Trainees climb into a simulator over a deck, and this is its left strip, seen from the front, which must bear 1,000 N from one foot anywhere, with grip. It has room from 65 to 312 mm left of the middle, where lugs stand 12 mm in from the side tube. Datum is the underside of the pedal frame's rear bar; the front bar's underside is 292 mm ahead and 78 mm up, in the same plane, which falls 15° toward the seat. A third bar's top face, 129 mm behind and 43 mm up, rises 25° toward the seat. All are 30 mm square with 8 mm slots. A rail of the same section joins the first two in their plane, its middle 150 mm left, and a pedal plate on top of them covers the strip out to 190 mm left. Near the seat a level foothold is wanted, where the foot of a stay, which runs almost level toward the seat, stands 280 mm left, 273 mm behind and 247 mm up. Twenty a year; hands touch the edges.

The strip passes under two bars, over a third and then climbs to a foothold, so one folded sheet replaces several plates and brackets. It is 246 mm wide, in 5 mm 5052-H32, folded at an 8 mm radius. Five bends give the tray, the 25° ramp, a 45° step, a 124 mm riser, a level foothold 100 mm deep and a short lip. The first bend starts 1.5 mm before the rear bar's edge; the sheet has risen by only 0.15 mm there, and the bar's corner, rounded by 2 mm, clears it.

Past the third bar the sheet hangs free for 226 mm. A foot at the end would give 226 N·m / 1,025 mm³ = 220 MPa there, beyond this alloy's yield, so the stay must prop the strip's top against tipping toward the seat. The stay runs almost level and bears no weight, so the foothold still bends at the riser, 113 mm from the strip's end. In 4 mm sheet, 113 N·m / 656 mm³ would give up to 172 MPa there, only 11% below this alloy's usual yield of 193 MPa and above the 160 MPa or so that is guaranteed, so the foothold might stay bent after a foot on its end. In 5 mm sheet, 113 N·m / 1,025 mm³ gives 110 MPa, 31% below the guaranteed yield. The stay's designer is asked for an M6 x 20 screw at its foot, because 3 mm of foot, 5 mm of sheet and an 8 mm locknut take up all of a 16 mm one.

Bars 1.4 mm high are embossed for grip and kept clear of screws and frame. Seven 6.6 mm holes fix the panel, and its cut edges are broken by 0.3 mm. That alone would leave its four corners sharp where hands touch them, so they are rounded to a 3 mm radius.

CAD program (CadQuery, mm):

```python
"""Left panel, drawn with its tray level; in place the tray falls 15° toward the seat.

The origin is on the underside, in the middle of the tray's front edge; x runs toward the seat and y to the left.
The underside of the rear bar, the brief's datum, is at x = 318, z = 5, and the simulator's middle at y = -188.
"""

from math import cos, hypot, radians, sin, sqrt, tan
import cadquery as cq


def sind(angle):
    return sin(radians(angle))


def cosd(angle):
    return cos(radians(angle))


def tand(angle):
    return tan(radians(angle))


def polar(radius, angle):
    return radius * cosd(angle), radius * sind(angle)


CLEAR = {3: 3.4, 4: 4.5, 5: 5.5, 6: 6.6, 8: 9}
EDGE_BREAK = 0.3  # on cut edges that a hand meets
BAR = 30
LEG_SLOPE = 45
LEG_LENGTH = 425
FOOT_CIRCLE, KNEE_HEIGHT = 580, 108
BALL_D = 30
BALL_SUNK = 1.2
SHIM = 1
BOWL_R = 400
BALL_RUN, BALL_RISE = polar(LEG_LENGTH + SHIM - BALL_SUNK, LEG_SLOPE)
CENTRE_HEIGHT = KNEE_HEIGHT + BALL_RISE + sqrt((BOWL_R + BALL_D / 2) ** 2 - (FOOT_CIRCLE - BALL_RUN) ** 2)
RIM_TILT = 38
CAGE = 345  # from the middle to a tube's centre
SOCKET_LENGTH = 80
SOCKET_DEPTH = 68
SOCKET_Y = 291
FRONT_LEAN = 33
TUBE_D = 42
LOWER_R, LOWER_LEAD = 585, 70
LUG_THICK = 12
LUG_X = CAGE - TUBE_D / 2 - LUG_THICK
STRUT_EYE = 10
FRAME_SLOPE = 15
DECK_SLOPE = 25
RAIL_X = 150
BEARER_AT = -13  # the bar under the ramp, in degrees along the side tubes' arc; minus is behind its lowest point
FRAME_LENGTH = 2 * LOWER_R * sind(FRAME_SLOPE)
ANGLE_LEGS = (36, 42)
ANGLE_HOLES = (22, 28)
SHEET = 5  # in 4 mm the foothold might stay bent after a foot on its end
SHEET_BEND = 8
CORNER = 3  # on the sheet's corners, which a hand meets
SEAM = 4  # the gap between neighbouring strips
PANEL_HEEL, PANEL_INSET = 78, 28
DECK_EDGE, SEAMS = 311, (-63, 71)
LEFT_PANEL = (-DECK_EDGE, SEAMS[0] - SEAM / 2), [(60, 45), (124, 90), (100, 0), (18, 45)]  # edges; lengths and slopes of the steps
STAY_FOOT = 23
TREAD, TREAD_HIGH, TREAD_PITCH, TREAD_MARGIN, TREAD_EDGE = (25, 4), 1.4, 24, 19, 16.5  # embossed


def facing(at, normal, x_dir):
    """A place whose z axis is the normal."""
    return cq.Location(cq.Plane(origin=at, xDir=x_dir, normal=normal))


def point(place, *at):
    return cq.Vector((place * cq.Location(at)).toTuple()[0])


def flats(legs, turns, thick, radius):
    """Start and length of each flat of a folded strip. Legs run from corner to corner on its underside; a positive turn folds up."""
    backs = [0, *((radius + thick * (turn > 0)) * tand(abs(turn) / 2) for turn in turns), 0]
    found, corner = [], cq.Location((0, 0, 0))
    for k, (leg, turn) in enumerate(zip(legs, [*turns, 0])):
        found.append((corner * cq.Location((backs[k], 0, 0)), leg - backs[k] - backs[k + 1]))
        corner = corner * cq.Location((leg, 0, 0), (0, 1, 0), -turn)
    return found


def folded(runs, thick):
    """The edge view of a folded strip."""
    under, over = [
        [[(p.x, p.z) for p in (point(start, 0, 0, z), point(start, length, 0, z))] for start, length in runs]
        for z in (0, thick)
    ]
    section = cq.Workplane("XZ").moveTo(*under[0][0]).lineTo(*under[0][1])
    for start, end in under[1:]:
        section = section.tangentArcPoint(start, relative=False).lineTo(*end)
    section = section.lineTo(*over[-1][1]).lineTo(*over[-1][0])
    for start, end in reversed(over[:-1]):
        section = section.tangentArcPoint(end, relative=False).lineTo(*start)
    return section.close()


RIM = cq.Location((0, 0, CENTRE_HEIGHT), (1, 0, 0), RIM_TILT)
LOWER_HEADING = (0, -sind(FRONT_LEAN), -cosd(FRONT_LEAN))
LOWER_START = facing(
    point(RIM, 0, -SOCKET_Y, 0) + cq.Vector(LOWER_HEADING) * (SOCKET_LENGTH / 2 - SOCKET_DEPTH),
    (-1, 0, 0),
    LOWER_HEADING,
)
LOWER_CENTRE = point(LOWER_START, LOWER_LEAD, LOWER_R, 0)


def on_lower(angle):
    """A place on the lower tubes' arc, forward from its lowest point; z toward the arc's centre."""
    return cq.Location(LOWER_CENTRE, (1, 0, 0), -angle) * cq.Location((0, 0, -LOWER_R))


FRAME = on_lower(0) * cq.Location((0, 0, 0), (1, 0, 0), -FRAME_SLOPE)
BEARER = cq.Location(point(on_lower(BEARER_AT), 0, 0, 0), (1, 0, 0), DECK_SLOPE)
STRUT_SHOULDER = STRUT_EYE + 0.2
TRAY = FRAME * facing((0, 0, -BAR / 2 - SHEET), (0, 0, 1), (0, 1, 0))  # under the rear crossbar, x toward the seat
BEARER_SEEN = cq.Plane(TRAY).toLocalCoords(point(BEARER, 0, 0, BAR / 2))
TRAY_TURN = FRAME_SLOPE + DECK_SLOPE
TRAY_BACK, RAMP = BEARER_SEEN.x - BEARER_SEEN.z / tand(TRAY_TURN), BEARER_SEEN.z / sind(TRAY_TURN)
TRAY_REACH = BAR / 2 + FRAME_LENGTH

edges, steps = LEFT_PANEL
panel_place = TRAY * cq.Location((-TRAY_REACH, -sum(edges) / 2, 0))
panel_width = edges[1] - edges[0]
panel_screws = edges[0] + PANEL_INSET, edges[1] - PANEL_INSET
slopes = [-FRAME_SLOPE, DECK_SLOPE, *(slope for _, slope in steps)]
legs = [TRAY_REACH + TRAY_BACK, RAMP + PANEL_HEEL, *(leg for leg, _ in steps)]
runs = flats(legs, [after - before for before, after in zip(slopes, slopes[1:])], SHEET, SHEET_BEND)


def panel_flat(k):
    return panel_place * runs[k][0]


STAY_SEAT = point(panel_flat(4), STAY_FOOT, 0, SHEET)
STAY_ANGLE = facing((STRUT_SHOULDER + ANGLE_LEGS[0] - LUG_X, STAY_SEAT.y, STAY_SEAT.z), (0, 0, 1), (-1, 0, 0))


def panel_holes():
    """The screw holes of a panel: number of the flat, x and y on it."""
    found = [(0, point(TRAY, x, -across, 0)) for x in (0, -FRAME_LENGTH) for across in panel_screws]
    found += [(1, point(BEARER, across, 0, BAR / 2)) for across in panel_screws]
    found.append((4, point(STAY_ANGLE, ANGLE_LEGS[0] - ANGLE_HOLES[0], 0, 0)))
    seen = [(k, cq.Plane(panel_flat(k)).toLocalCoords(at)) for k, at in found]
    return [(k, at.x, at.y) for k, at in seen]


def spread(length, margin, pitch):
    """As many places as fit along a length, about its middle."""
    count = int((length - 2 * margin) // pitch) + 1
    return [length / 2 + pitch * (k - (count - 1) / 2) for k in range(count)]


def panel_treads():
    """The raised bars of a panel: number of the flat, x, y and angle. None lies under a profile or near a hole."""
    found, holes = [], panel_holes()
    for k, (_, length) in enumerate(runs):
        flat = panel_flat(k)
        for row, x in enumerate(spread(length, TREAD_MARGIN, TREAD_PITCH)):
            for y in spread(panel_width, TREAD_EDGE, TREAD_PITCH)[row % 2::2]:
                y -= panel_width / 2
                covered = k == 0 and (abs(point(flat, x, y, 0).x) < RAIL_X + BAR or not BAR + 14 < x < FRAME_LENGTH - 14)
                if not covered and all(hypot(x - hx, y - hy) > 24 + 8 * (k == 4) for hk, hx, hy in holes if hk == k):
                    found.append((k, x, y, 45 - 90 * (row % 2)))
    return found


def emboss(sheet, places, thick):
    """Presses tread bars up from the sheet."""
    form = cq.Workplane("XY").rect(*(size + 2 * TREAD_HIGH for size in TREAD)).extrude(TREAD_HIGH, taper=45).val()
    raised = [form.moved(place * cq.Location((0, 0, thick))) for place in places]
    hollows = [form.moved(place) for place in places]
    return sheet.union(cq.Compound.makeCompound(raised)).cut(cq.Compound.makeCompound(hollows))


sheet = folded(runs, SHEET).extrude(panel_width / 2, both=True)
sheet = sheet.edges().filter(lambda edge: abs(edge.Length() - SHEET) < 0.001).fillet(CORNER)
# the outline of both sides, without the edges across the sheet and the bend lines
sheet = (
    sheet.edges()
    .filter(lambda edge: all(abs(edge.Length() - length) > 0.001 for length in (SHEET, panel_width)))
    .chamfer(EDGE_BREAK)
)

drill = cq.Workplane("XY").circle(CLEAR[6] / 2).extrude(2 * SHEET, both=True).val()
holes = [drill.moved(runs[k][0] * cq.Location((x, y, 0))) for k, x, y in panel_holes()]
sheet = sheet.cut(cq.Compound.makeCompound(holes))

treads = [runs[k][0] * cq.Location((x, y, 0), (0, 0, 1), angle) for k, x, y, angle in panel_treads()]
result = emboss(sheet, treads, SHEET)
```
